Design the face half of a toy robot's box head, 100,000 a year, which closes against a rear half and may take a child's 30 N push from above. From the head's centre, seen from the front, the neck's 12.4 x 10.6 mm spigot enters the underside at (1, -9) with a 15 x 13.2 mm flange inside, and two 3.5 mm flexible antenna stalks leave the top at (±7.6, 9), splayed 35°, each with a 7.6 x 6.8 mm flange inside, 1.6 mm thick and 1.7 mm below the top's outer face, and ending in a 3.6 mm thick eye with a 2.2 mm hole at (±6.4, 4.4), centred on the seam. The unequal eyes at (-8.4, -0.6) and (12.3, -1.7) each hold a 3 mm lamp with a 3.8 mm flange, the first also a glued coloured disc of 10.6 x 1.2 mm, and 2 x 6 mm thread-forming screws arrive from behind at (±15, 3), in wells of the rear half that reach 3.5 mm past the seam.

The antennae must not pull out, yet they have to be laid in by hand. I give this half two cross pins that pass through their eyes and run on 5 mm beyond the seam, where the rear half can support the tips. Webs tie the pins to the head's top.

The piece is moulded in ABS with a 1.3 mm wall, 42.4 x 18 mm and 12.3 mm deep without the eye rings, and draws straight forward.

- The large ring is 15.2 mm across and 2.3 mm high. Its seat sinks the disc 0.4 mm, and a groove under it takes spare glue and the disc's gate stub.
- The small ring is 9.4 mm across.
- Lamps push in from behind through 3.1 mm holes until their flanges meet short posts.
- Three tabs align the rear half, and two 4.2 mm bosses take the screws.
- The neck's opening has a thickened pad, with ribs that keep the flange square.

CAD program (CadQuery, mm):

```python
"""Head front."""

import math
import cadquery as cq

WALL, THIN = 1.3, 1.1
DRAFT, RIB_DRAFT = 1.0, 0.6
PLAY = 0.1
TAB_W = 2
TAB_NOSE = 1.5
SPIGOT = (12.4, 10.6)
NECK_FLANGE = (15, 13.2)
NECK_SEAT = 1.9
NECK_KEY_X = 6  # ribs that keep the square flanges from turning
HEAD_W, HEAD_H, HEAD_CORNER, HEAD_EDGE, HEAD_SHIFT = 42.4, 18, 2.9, 1.8, 1
HEAD_FRONT, HEAD_REAR = 12.3, 11
BIG_EYE, BIG_RING_D, BIG_RING_H = (-8.4, -0.6), 15.2, 2.3
DISC_D, DISC_T, DISC_SUNK, PUPIL_D = 10.6, 1.2, 0.4, 3.9
DISC_GATE_R, RELIEF_W, RELIEF_DEPTH = 3.5, 1.8, 0.6  # a groove under the disc takes its gate's stub and spare glue
SMALL_EYE, SMALL_RING_D, SMALL_RING_H, SMALL_CUP_D = (12.3, -1.7), 9.4, 1.9, 5.4
RING_EDGE, RING_BEVEL = 0.9, 0.35
LAMP_D = 3
LAMP_SEAT = 0.9
ANTENNA_X = 7.6
ANTENNA_SPLAY = 35
STALK_D = 3.5
ROOT_FLANGE = (7.6, 6.8)
CROSS_PIN, CROSS_PIN_D, CROSS_PIN_GRIP = (6.4, 4.4), 2, 1.5
PILOT_D = 1.6
BOSS_D = 4.2
HEAD_SCREW, HEAD_REACH = (15, 3), 3.5
SIDES = (1, -1)


def tan(angle):
    return math.tan(math.radians(angle))


def pair(x, y):
    return [(x, y), (-x, y)]


def stub(x0, x1, y0, y1, root, tip, angle=RIB_DRAFT):
    """A rib, pad or pocket that has this outline at z = root and narrows by its draft toward z = tip."""
    return (
        cq.Workplane("XY", origin=((x0 + x1) / 2, (y0 + y1) / 2, root))
        .rect(x1 - x0, y1 - y0)
        .extrude(tip - root, taper=angle)
    )


def post(at, d, tip, root, angle=RIB_DRAFT):
    """A boss or core pin of diameter d at z = tip, which widens by its draft toward z = root."""
    start, way, long = cq.Vector(*at, tip), cq.Vector(0, 0, root - tip), abs(root - tip)
    if angle:
        solid = cq.Solid.makeCone(d / 2, d / 2 + long * tan(angle), long, start, way)
    else:
        solid = cq.Solid.makeCylinder(d / 2, long, start, way)
    return cq.Workplane(obj=solid)


def lead_in(at, d, mouth, way, size):
    """The chamfer of a hole of diameter d that runs from z = mouth this way."""
    return post(at, d - size, mouth + way * 1.5 * size, mouth, 45)


def locating_tab(depth):
    """A rib on the wall whose inner face runs along y; its nose reaches inside the other half."""
    rib = stub(-TAB_W, WALL, -THIN / 2 - 0.1, THIN / 2 + 0.1, depth, 0)
    nose = stub(-TAB_W + 0.15, -PLAY - 0.05, -THIN / 2 + 0.05, THIN / 2 - 0.05, 0.1, -TAB_NOSE, 2)
    return rib.union(nose)


def button(at, d, face, height, edge):
    """A round boss with a soft edge on the face at that z."""
    return post(at, d - 2 * height * tan(3), face + height, face - THIN, 3).faces(">Z").edges().fillet(edge)


def pilot(at, mouth, bottom):
    """The drafted hole of a thread-forming screw, with a lead-in."""
    r, deep = PILOT_D / 2, bottom - mouth
    return (
        cq.Workplane("XZ", origin=(*at, mouth))
        .polyline([(0, 0), (r + 0.25, 0), (r, 0.3), (r - deep * tan(RIB_DRAFT), deep), (0, deep)])
        .close()
        .revolve(360, (0, 0), (0, 1))
    )


def head_form(inset):
    """Half of a drafted box with a rounded edge, so far inside its skin."""
    outline = (
        cq.Sketch()
        .rect(HEAD_W - 2 * inset, HEAD_H - 2 * inset)
        .vertices()
        .fillet(HEAD_CORNER - inset)
    )
    return (
        cq.Workplane("XY")
        .placeSketch(outline)
        .extrude(HEAD_FRONT - inset, taper=DRAFT)
        .faces(">Z")
        .edges()
        .fillet(HEAD_EDGE - inset)
    )


def cross_pin_web(x, depth):
    """Ties a cross pin or its socket to the head's top, up to the antenna's flange."""
    return stub(x - THIN / 2 - PLAY, x + THIN / 2 + PLAY, CROSS_PIN[1], HEAD_H / 2, depth, ROOT_FLANGE[1] / 2 + 2 * PLAY)


def head_shell():
    # the neck's pad widens toward the face
    grow = HEAD_FRONT * tan(RIB_DRAFT)
    half = NECK_FLANGE[0] / 2 + grow
    neck = stub(
        HEAD_SHIFT - half, HEAD_SHIFT + half,
        -HEAD_H / 2 - grow, -HEAD_H / 2 + NECK_SEAT + grow,
        HEAD_FRONT, 0,
    )
    # two ribs that end just short of the neck's flange
    for x in (HEAD_SHIFT - NECK_KEY_X, HEAD_SHIFT + NECK_KEY_X):
        neck = neck.union(stub(
            x - WALL / 2, x + WALL / 2,
            -HEAD_H / 2 + WALL, -HEAD_H / 2 + NECK_SEAT + WALL,
            HEAD_FRONT, NECK_FLANGE[1] / 2 + PLAY,
        ))
    shell = head_form(0).cut(head_form(WALL)).union(neck.intersect(head_form(WALL / 2)))

    # the halves of the holes for the neck and the antennae
    shell = shell.cut(
        cq.Workplane("XZ", origin=(HEAD_SHIFT, -HEAD_H / 2 - 1, 0))
        .slot2D(SPIGOT[0] + 2 * PLAY, SPIGOT[1] + 2 * PLAY)
        .extrude(-(NECK_SEAT + 2))
    )
    for s in SIDES:
        angle = math.radians(90 - s * ANTENNA_SPLAY)
        stalk = cq.Plane((s * ANTENNA_X, HEAD_H / 2, 0), (math.cos(angle), math.sin(angle), 0), (0, 0, 1))
        r = (STALK_D + PLAY) / 2
        shell = shell.cut(
            cq.Workplane(stalk)
            .polyline([(-STALK_D, 0), (STALK_D / 2, 0), (STALK_D / 2, r), (-STALK_D, r)])
            .close()
            .revolve(360, (0, 0), (1, 0))
        )
    return shell


LAMP_FLANGE_Y = HEAD_FRONT - WALL - LAMP_SEAT
DISC_Y = HEAD_FRONT + BIG_RING_H - DISC_SUNK - DISC_T


def make_head_front():
    big_top, small_top = HEAD_FRONT + BIG_RING_H, HEAD_FRONT + SMALL_RING_H

    side = locating_tab(HEAD_FRONT).translate((HEAD_W / 2 - WALL, -HEAD_SCREW[1], 0))
    top = locating_tab(HEAD_FRONT).rotate((0, 0, 0), (0, 0, 1), 90).translate((0, HEAD_H / 2 - WALL, 0))
    inside = side.union(side.mirror("YZ")).union(top)
    for at in pair(*HEAD_SCREW):
        inside = inside.union(post(at, BOSS_D, HEAD_REACH, HEAD_FRONT))
    for at in (BIG_EYE, SMALL_EYE):
        inside = inside.union(post(at, LAMP_D + 2.1, LAMP_FLANGE_Y, HEAD_FRONT))
    for at in pair(*CROSS_PIN):
        pin = post(at, CROSS_PIN_D - PLAY, -ROOT_FLANGE[1] / 2 - PLAY - CROSS_PIN_GRIP, HEAD_FRONT)
        inside = inside.union(pin).union(cross_pin_web(at[0], HEAD_FRONT))
    room = head_form(WALL / 2).union(stub(-HEAD_W / 2, HEAD_W / 2, -HEAD_H / 2, HEAD_H / 2, 0, -HEAD_REAR, 0))
    inside = inside.intersect(room)

    head = (
        head_shell()
        .union(inside)
        .union(button(BIG_EYE, BIG_RING_D, HEAD_FRONT, BIG_RING_H, RING_EDGE))
        .union(button(SMALL_EYE, SMALL_RING_D, HEAD_FRONT, SMALL_RING_H, RING_EDGE))
        .cut(post(BIG_EYE, DISC_D + 0.15, DISC_Y, big_top, 3))
        .cut(lead_in(BIG_EYE, DISC_D + 0.3, big_top, -1, RING_BEVEL))
    )

    r0, r1 = DISC_GATE_R - RELIEF_W / 2, DISC_GATE_R + RELIEF_W / 2
    slope = RELIEF_DEPTH * tan(3)
    relief = (
        cq.Workplane("XZ", origin=(*BIG_EYE, DISC_Y))
        .polyline([(r0, 0), (r1, 0), (r1 - slope, -RELIEF_DEPTH), (r0 + slope, -RELIEF_DEPTH)])
        .close()
        .revolve(360, (0, 0), (0, 1))
    )
    cup_angle = math.degrees(math.atan((SMALL_CUP_D - PUPIL_D) / 2 / 0.8))
    head = head.cut(relief).cut(post(SMALL_EYE, PUPIL_D, small_top - 0.8, small_top, cup_angle))

    for at in (BIG_EYE, SMALL_EYE):
        head = head.cut(post(at, PUPIL_D, HEAD_FRONT - 0.4, big_top, 0))
        head = head.cut(post(at, LAMP_D + 0.1, LAMP_FLANGE_Y - 1, big_top, 0))
    for at in pair(*HEAD_SCREW):
        head = head.cut(pilot(at, HEAD_REACH, HEAD_FRONT - WALL - 0.2))
    return head


result = make_head_front()
```
